In a robot's wrist, a tool flange carries the inner ring of a crossed roller bearing, and something must hold that ring from behind. Datum: the ring's rear face, on the twist axis.

- Bearing's inner ring: 90 mm bore, 95.1 mm outside. The outer ring begins just beyond, with its edge 0.3 mm ahead of the datum, and stands still.
- The flange's neck, 58 mm across, passes through. It ends at a face 90 mm across, 0.2 mm ahead of the datum.
- Behind lies a gear 77.6 mm across. Six M3 screws on a 69 mm circle pull it toward the flange. The gear's position can be set to suit.
- The housing leaves 101 mm across and 3 mm of length. The pinion that drives the gear turns beside it, from 37 mm radius outward, and its end can come to 2.65 mm behind the datum.
- Peak tilting moment on the bearing: 54 N m.
- It runs in grease.
- Quantity: 40 a year.

The gear is too small to reach the bearing: its edge lies at 38.8 mm radius and the inner ring starts at 45. A flat washer bridges the gap, and the gear's own six screws clamp it. It needs no thread or step, so I laser cut it from mild steel sheet and tumble off the burr.

The outside is 95 mm. It covers the inner ring by 2.5 mm and, when centred, stops short of the outer one. The play on the neck can carry it 0.15 mm aside and just over the outer ring's edge, but that lies 0.3 mm further ahead. The bore is 58.3 mm and slips over the neck, and six 3.4 mm holes let the screws through.

The sheet is 2.28 mm thick, within the 3 mm of room, and clears the pinion by 0.37 mm. The tilting moment presses on its rim with up to 54,000 × 4 / (π × 92.5²) = 8 N/mm. Over a free lever of 7.5 mm that gives about 70 MPa, before the screws' own preload.

The preload is the greater load. At 2 kN a screw, the six would put 12,000 / (π × 92.5) = 41 N/mm on the rim if the bearing took it all. That is about 360 MPa, and mild steel yields at 235. But the washer bends only until it meets the flange's face, 0.2 mm ahead, which takes the rest. It may keep a slight set. Where yield begins, the rim presses on the bearing with 235 × 2.28² / (6 × 7.5) = 27 N/mm, over three times the tilting load, so it holds.

The part in FreeCAD (millimetres):

```python
"""Clamp ring. z = 0 is the face on the gear; the datum, the rear face of the bearing's inner ring, lies at z = 2.28."""

import math
import FreeCAD as App
import Part
from FreeCAD import Vector

CLEAR = {3: 3.4, 4: 4.5, 5: 5.5, 6: 6.6, 8: 9, 10: 11, 12: 13, 16: 18, 20: 22}


def polar(r, angle):
    return r * math.cos(math.radians(angle)), r * math.sin(math.radians(angle))


def ring(d, count, start=0):
    return [polar(d / 2, start + k * 360 / count) for k in range(count)]


CROSS_ROLLER = (90, 106, 8)
CLAMP_RING_T, FLANGE_NECK_D = 2.28, 58
FLANGE_TIES = ring(69, 6)


def make_clamp_ring():
    blank = Part.makeCylinder(CROSS_ROLLER[0] / 2 + 2.5, CLAMP_RING_T)
    holes = [Part.makeCylinder(FLANGE_NECK_D / 2 + 0.15, CLAMP_RING_T + 2, Vector(0, 0, -1))]
    for x, y in FLANGE_TIES:
        holes.append(Part.makeCylinder(CLEAR[3] / 2, CLAMP_RING_T + 2, Vector(x, y, -1)))
    return blank.cut(holes)


result = make_clamp_ring()
Part.show(result)
```
